Between a small quadcopter's lower shell and its car-shaped canopy sits a cover that closes the body and holds the lamps; 50,000 a year are wanted. With the datum on the ground midway between the rotors (nose to −y), it meets the shell at z 43 (screws at ±44, 0), carries the canopy on z 55 (1.8 mm pins at y −38 and 42, screws passing at ±22.5, ±25), and clears cages at (±61, ±58.5), of 43.3 mm radius and 43.65 mm from z 52.9 up, and a board whose plugs reach z 51.3. It seats 3 mm lamps facing up at (±18.5, −39) and outwards in nose and tail at z 47.6, leaves hand access to a plug at (−10.7, −27), guides a button's 4 mm cross-shaped stem at (0, 7) without letting it turn, takes 5 N from that button, and gives the 10 mm wide barb of the battery's latch an edge to catch at the tail, at z 43.

I mould it in ABS as an upturned tray, parted at z 43. The nose and tail lamps look out sideways, so each hole takes a slide. All other openings lie along the mould's pull.

The canopy hides the top, so large windows save material there, and the lamp plug goes in through the front one. Between the windows stays a strip 9 mm wide, 1.1 mm thick and 38 mm long, which carries the button's guide. At 5 N, taken as simply supported, it sees 2.5 × 15.9/1.8 = 22 MPa at the guide's edge. That is enough for ABS, but a much harder thumb would overload it.

The guide stands 6 mm tall and holds the button upright until the canopy is on. Two ribs at each end seat the outward lamps, and at the tail they also stiffen the wall that the latch pulls on. The bosses at x ±44 run 1 mm past the seam and locate the deck in the shell.

The part in build123d (millimetres):

```python
"""Deck."""

import math
from functools import cache
from build123d import *

WALL = 1.1
DRAFT = 1
PIN_SLOPE = 0.009  # the least draft, on core pins and slides
BOSS_D = 3.8
PILOT_D = 1.35
CLEAR_D = 1.9
LEAD_IN = 0.3
MOTOR_X, MOTOR_Y = 61, 58.5
LOW_HOOP_R = 41.2
HOOP_WALL = 1.1
HOOP_STEP = 1  # from the outside of a cage's lower hoop to the bore of its upper one
TOP_HOOP_BORE_R = LOW_HOOP_R + HOOP_STEP
TOP_HOOP_R = TOP_HOOP_BORE_R + HOOP_WALL
SEAM_Z = 43
DECK_Z = 55
CEILING_Z = DECK_Z - WALL
WING_TIP_X, WING_TIP_R, WING_CORNER_R = 52, 36, 9
NOSE_Y, NOSE_R, NOSE_CORNER_R = 50.3, 75, 8
BITE_R = TOP_HOOP_R + 0.15
DECK_SKIN = [(SEAM_Z, 0, 0, 0), (52.5, 0.2, 0.2, 0.2), (DECK_Z, 0.8, 2.7, 1.4)]  # z, then set back at the cages, wing tips, nose
DECK_ROOM = [(SEAM_Z - 1, 1.08, 1.08, 1.08), (52.1, 1.25, 1.25, 1.25), (CEILING_Z, 1.7, 3.1, 2.2)]
BODY_SCREWS = [(-44, 0), (44, 0)]  # hold the deck
CANOPY_SCREWS = [(x, y) for x in (-22.5, 22.5) for y in (-25, 25)]  # pass from the belly through the deck into the canopy
SPIGOT_H = 1
DECK_WINDOWS = [(-19, 19, -33.5, 2.5), (-19, 19, 11.5, 30), (-15, 15, 20, 39)]  # the lamps' plug is reached through the first
WING_WINDOW_X, WING_WINDOW = 31.5, (9.5, 17)
NOSE_LAMP_Z, NOSE_RECESS_W, NOSE_RECESS_H = 47.6, 9.6, 4.6
LAMP_AT = (18.8, -39.6)
CANOPY_PINS = [((0, -38), 5.5), ((0, 42), 8.2)]
CANOPY_PIN_D = 1.8
BUTTON_Y = 7
STEM_HALF, STEM_RIB, STEM_GUIDE_D, STEM_GUIDE_H = 2, 1.4, 6.2, 6
HEADLAMP_LEDS = [(s * (LAMP_AT[0] - 0.3), LAMP_AT[1] + 0.6) for s in (-1, 1)]  # under the middle of each lens
LED_D = 3
LED_FLANGE_H = 1
LED_H = 5.2


def polar(r, angle):
    return r * math.cos(math.radians(angle)), r * math.sin(math.radians(angle))


def both_sides(half):
    """A closed outline from its +x half."""
    return [*half, *((-x, y) for x, y in reversed(half))]


def flat(points):
    return Face(Wire.make_polygon(points))


def peg(d, z0, z1, at=(0, 0), draft=DRAFT):
    """A boss or core pin, d across at z0 and narrowing toward z1."""
    plane = Plane((*at, z0), x_dir=(1, 0, 0), z_dir=(0, 0, z1 - z0))
    if not draft:
        return Solid.make_cylinder(d / 2, abs(z1 - z0), plane)
    return Solid.make_cone(d / 2, d / 2 - abs(z1 - z0) * math.tan(math.radians(draft)), abs(z1 - z0), plane)


def prism(face, z0, z1, draft=DRAFT):
    """A face of the XY plane, full size at z0 and narrowing toward z1."""
    face = face.faces()[0].moved(Pos(0, 0, z0))
    if not draft:
        return Solid.extrude(face, (0, 0, z1 - z0))
    far = face.outer_wire().offset_2d(-abs(z1 - z0) * math.tan(math.radians(draft)), kind=Kind.INTERSECTION)
    return Solid.make_loft([face.outer_wire(), far.moved(Pos(0, 0, z1 - z0))], ruled=True)


def slab(x0, x1, y0, y1, z0, z1, draft=DRAFT):
    """A rib or pocket, full size at z0 and narrowing toward z1."""
    return prism(flat([(x0, y0), (x1, y0), (x1, y1), (x0, y1)]), z0, z1, draft)


def turned(profile, start=0, sweep=360):
    """An outline of (r, z) revolved about Z."""
    return Solid.revolve(flat([(*polar(r, start), z) for r, z in profile]), sweep, Axis.Z)


def screw_hole(d, z0, z1, at):
    """A cored hole with a lead-in at its mouth, z0."""
    way = math.copysign(1, z1 - z0)
    return turned([(0, z0), (d / 2 + LEAD_IN, z0), (d / 2, z0 + way * LEAD_IN), (d / 2 - PIN_SLOPE * abs(z1 - z0), z1), (0, z1)]).moved(Pos(*at))


def spun(shapes, angles):
    return [shape.rotate(Axis.Z, angle) for angle in angles for shape in shapes]


def pair(shape):
    return [shape, shape.mirror(Plane.YZ)]


@cache
def body_plan(bite=0.0, tip=0.0, nose=0.0):
    """The cross that the four cages leave between them, set back by so much at the cages, the wing tips and the nose."""
    with BuildSketch() as plan:
        Rectangle(MOTOR_X, 4 * NOSE_Y)
        for s in (-1, 1):
            with Locations((0, s * (NOSE_R - NOSE_Y))):
                Circle(NOSE_R - nose, mode=Mode.INTERSECT)
        SlotOverall(2 * (WING_TIP_X - tip), 2 * (WING_TIP_R - tip))
        with GridLocations(2 * MOTOR_X, 2 * MOTOR_Y, 2, 2):
            Circle(BITE_R + bite, mode=Mode.SUBTRACT)
        fillet([v for v in plan.vertices() if abs(v.X) > MOTOR_X / 2], WING_CORNER_R - bite)
        fillet([v for v in plan.vertices() if abs(v.Y) > WING_TIP_R], NOSE_CORNER_R - bite)
    return plan.face()


def hull(levels):
    return Solid.make_loft([body_plan(*back).outer_wire().moved(Pos(0, 0, z)) for z, *back in levels], ruled=True)


NOSE_PLANE = Plane((0, -NOSE_Y, NOSE_LAMP_Z), x_dir=(1, 0, 0), z_dir=(0, 1, 0))  # its z runs into the body
NOSE_LAMP_SEAT = 4


def nose_opening(reach=1.0):
    """The recess and the lamp's hole in the nose, from reach in front of it."""
    with BuildPart() as opening:
        with BuildSketch(NOSE_PLANE.offset(-reach)):
            SlotOverall(NOSE_RECESS_W, 0.6 * NOSE_RECESS_H)
            Circle(NOSE_RECESS_H / 2 + 0.2)
        extrude(amount=reach + 0.5)
        add(NOSE_PLANE * peg(LED_D + 0.15, 0, NOSE_LAMP_SEAT + 0.1, draft=0.7))
    return opening.part


def tail_opening(reach=1.0):
    """The tail lamp's hole, from reach behind the tail."""
    return (NOSE_PLANE * screw_hole(LED_D + 0.15, 0, NOSE_LAMP_SEAT + 0.1, (0, 0)).fuse(peg(LED_D + 0.15 + 2 * LEAD_IN, 0, -reach, draft=0))).solid().rotate(Axis.Z, 180)


HEADLAMP_SEAT_Z = DECK_Z - 0.1 - LED_H + LED_FLANGE_H  # the lamp's tip lies just under the lens


def stem(z0, z1, grow=0.0):
    """The power button's stem, a cross in section, from z0 to z1."""
    a, b = STEM_HALF + grow, STEM_RIB / 2 + grow
    return prism(flat(both_sides([(b, -a), (b, -b), (a, -b), (a, b), (b, b), (b, a)])), z0, z1, 0.5)


def stem_way():
    """The 0.05 added here and the stem's own draft together give 0.12 of play on each side."""
    return stem(DECK_Z + STEM_GUIDE_H, CEILING_Z, 0.05).moved(Pos(0, BUTTON_Y))


@cache
def make_deck():
    with BuildPart() as deck:
        add(hull(DECK_SKIN))
        add(hull(DECK_ROOM), mode=Mode.SUBTRACT)
        add([peg(BOSS_D + 0.2, CEILING_Z + 0.2, SEAM_Z - SPIGOT_H, at) for at in BODY_SCREWS])  # their ends locate the deck in the belly
        add([screw_hole(PILOT_D, SEAM_Z - SPIGOT_H, SEAM_Z + 7, at) for at in BODY_SCREWS], mode=Mode.SUBTRACT)
        add([peg(BOSS_D + 0.6, CEILING_Z + 0.2, SEAM_Z, at, 0.6) for at in CANOPY_SCREWS])
        add([screw_hole(CLEAR_D + 0.25, SEAM_Z, DECK_Z, at) for at in CANOPY_SCREWS], mode=Mode.SUBTRACT)
        lamp_ribs = pair(slab(1.4, 2.75, -NOSE_Y - 1, NOSE_LAMP_SEAT + 0.04 - NOSE_Y, CEILING_Z + 0.2, NOSE_LAMP_Z - 2.6, 0.6) & hull(DECK_SKIN))
        add(spun(lamp_ribs, (0, 180)))  # they seat the nose and tail lamps, and stiffen the tail over the battery's latch
        add([nose_opening(), tail_opening()], mode=Mode.SUBTRACT)
        add([peg(LED_D + 2.2, CEILING_Z + 0.2, HEADLAMP_SEAT_Z, at) for at in HEADLAMP_LEDS])
        add([screw_hole(LED_D + 0.2, HEADLAMP_SEAT_Z, DECK_Z, at) for at in HEADLAMP_LEDS], mode=Mode.SUBTRACT)
        with BuildSketch(Plane.XY.offset(DECK_Z)):
            for x0, x1, y0, y1 in DECK_WINDOWS:
                with Locations(((x0 + x1) / 2, (y0 + y1) / 2)):
                    RectangleRounded(x1 - x0, y1 - y0, 3)
            with GridLocations(2 * WING_WINDOW_X, 1, 2, 1):
                Ellipse(*WING_WINDOW)
        extrude(amount=-WALL, mode=Mode.SUBTRACT)
        add([screw_hole(CANOPY_PIN_D + 0.2, DECK_Z, CEILING_Z, at) for at, _ in CANOPY_PINS], mode=Mode.SUBTRACT)
        add(peg(STEM_GUIDE_D, DECK_Z, DECK_Z + STEM_GUIDE_H, (0, BUTTON_Y)))  # holds the button upright until the canopy is on, and keeps it from turning
        add(stem_way(), mode=Mode.SUBTRACT)
    return deck.part


result = make_deck()
```
